- One of four feet that carry a drone's polyethylene pesticide tank on its frame and let it be screwed down from below. It must never leak.
- Datum: the frame's top face.
- The tank's flat underside is 8 mm above it, 3 mm thick, with an 18 mm hole for this part.
- A steel insert, M6 inside, M10 x 1.5 outside and 10 mm long, goes into the foot from below. It must lie 1 mm above the datum, because a 9 mm pillar tip stands that far out of the frame and bears on it.
- The M6 screw's end reaches 8 mm above the datum.
- Three-g landings put 84 N on each foot, and a flip pulls as hard.
- 2,000 yearly.

A through-hole would need a seal that pesticide could attack, so the foot is blind. Its tapped M10 bore is 12 mm deep, enough for the insert set 1 mm in, and 8 mm of solid plastic closes it above.

Turned from HDPE rod, the foot can be spin-welded to the polyethylene tank, and its round form suits both the lathe and the welding. At 2,000 a year turning needs no mould.

The lower part is 26 mm across and 8 mm high, which fills the gap between frame and tank. Its shoulder overlaps the 18 mm hole and gives a weld ring of 276 mm². A pull of 84 N is then only 0.3 MPa. The 17 mm spigot centres the foot in the hole with 0.5 mm clear all round, and leaves 3.5 mm of wall round the insert. The insert bears on the metal pillar, so tightening the screw doesn't crush the plastic. An M10 x 1.5 thread tapped from the very edge would leave 8.4 to 8.7 mm between its crests, at least 0.3 mm too little for the pillar's 9 mm tip. The lowest 1 mm of the bore is therefore opened to 10.5 mm, which lets the tip in as far as the insert.

The part in OpenSCAD (millimetres):

```openscad
// Tank foot.

$fn = 96;

ARM_Z = 312;  // height of the arm axes, the middle of the frame
FRAME_GAP = 38;
PLATE_T = 2;
ROOF_Z = ARM_Z + FRAME_GAP / 2;
TOP_Z = ROOF_Z + PLATE_T;
TANK_UNDER_Z = 341;
FOOT_D = 26;
FOOT_HOLE = 18;
FOOT_SPIGOT_H = 12;
FOOT_THREAD = 12;
INSERT_D = 10;
INSERT_IN = 1;
MOUTH_D = 10.5;  // below the insert the bore is clear of thread, for the pillar's 9 mm tip
FOOT_H = TANK_UNDER_Z - TOP_Z;
_plug = FOOT_HOLE / 2 - 0.5;
FOOT_CHAMFER = 0.5;
SPIGOT_CHAMFER = 1;

FOOT = [
    [INSERT_D / 2, INSERT_IN],
    [MOUTH_D / 2, INSERT_IN],
    [MOUTH_D / 2, 0],
    [FOOT_D / 2 - FOOT_CHAMFER, 0],
    [FOOT_D / 2, FOOT_CHAMFER],
    [FOOT_D / 2, FOOT_H],
    [_plug, FOOT_H],
    [_plug, FOOT_H + FOOT_SPIGOT_H - SPIGOT_CHAMFER],
    [_plug - SPIGOT_CHAMFER, FOOT_H + FOOT_SPIGOT_H],
    [0, FOOT_H + FOOT_SPIGOT_H],
    [0, FOOT_THREAD],
    [INSERT_D / 2, FOOT_THREAD]
];

rotate_extrude()
    polygon(FOOT);
```
